A scissor tower guides a crane's gripper. It is built of crossed arms, each with a pivot at the middle and one near each end. The arm wanted here serves the most heavily loaded stages.

- Datum: the middle pivot. The end pivots lie 585 mm to either side on the same line.
- Each pivot is a steel sleeve, 24.8 mm in diameter and 36 mm long, fixed square through the arm.
- The crossing arm's mid-plane is 37.1 mm away; in the folded tower the next arm in the same plane lies 92 mm away.
- Worst load: the hoist belts are lost with the arm at 40 degrees. One end pin then takes 5.3 kN horizontally and 0.5 kN vertically, which together bend the arm with 1.8 kN m at the middle pivot. It must not yield.
- The hoist lifts the arms too, so weight counts.
- 144 a year.

Bending at the middle pivot sets the section, and weight rules out solid bar. Rectangular tube, 50 x 30 mm, stands with its 50 mm side in the plane of bending. At 30 mm thick it leaves the 36 mm sleeves 3 mm proud on each side for a weld, and clears the crossing arm.

The weakest section is at the middle, where a 25 mm hole goes through both wide walls. With a 4 mm wall, 1.8 kN m gives about 314 MPa there. A 2 mm wall would see 495 MPa. S355 therefore holds with a small margin, acceptable for a rare catch; S235 would yield.

The arm is sawn to 1220 mm, which leaves 25 mm beyond each end pivot. All three holes are drilled in one jig, because equal pivot distances keep the tower from binding. Sleeves are welded in and the arm is painted.

CAD program (CadQuery, mm):

```python
"""Heavy arm."""

import cadquery as cq

ARM_L = 1170
ARM_W = 50
ARM_T = 30
ARM_END = 25
HEAVY_WALL = 4
BOSS_HOLE = 25


def hollow(length, width, height, wall):
    """A cold-formed hollow section about its middle."""
    bore = (
        cq.Workplane("XY")
        .box(length, width - 2 * wall, height - 2 * wall)
        .edges("|X")
        .fillet(wall)
    )
    return (
        cq.Workplane("XY")
        .box(length, width, height)
        .edges("|X")
        .fillet(2 * wall)
        .cut(bore)
    )


wall = HEAVY_WALL

arm = (
    hollow(ARM_L + 2 * ARM_END, ARM_W, ARM_T, wall)
    .faces(">Z")
    .workplane(origin=(0, 0, 0))
    .rarray(ARM_L / 2, 1, 3, 1)
    .hole(BOSS_HOLE)
)

result = arm
```
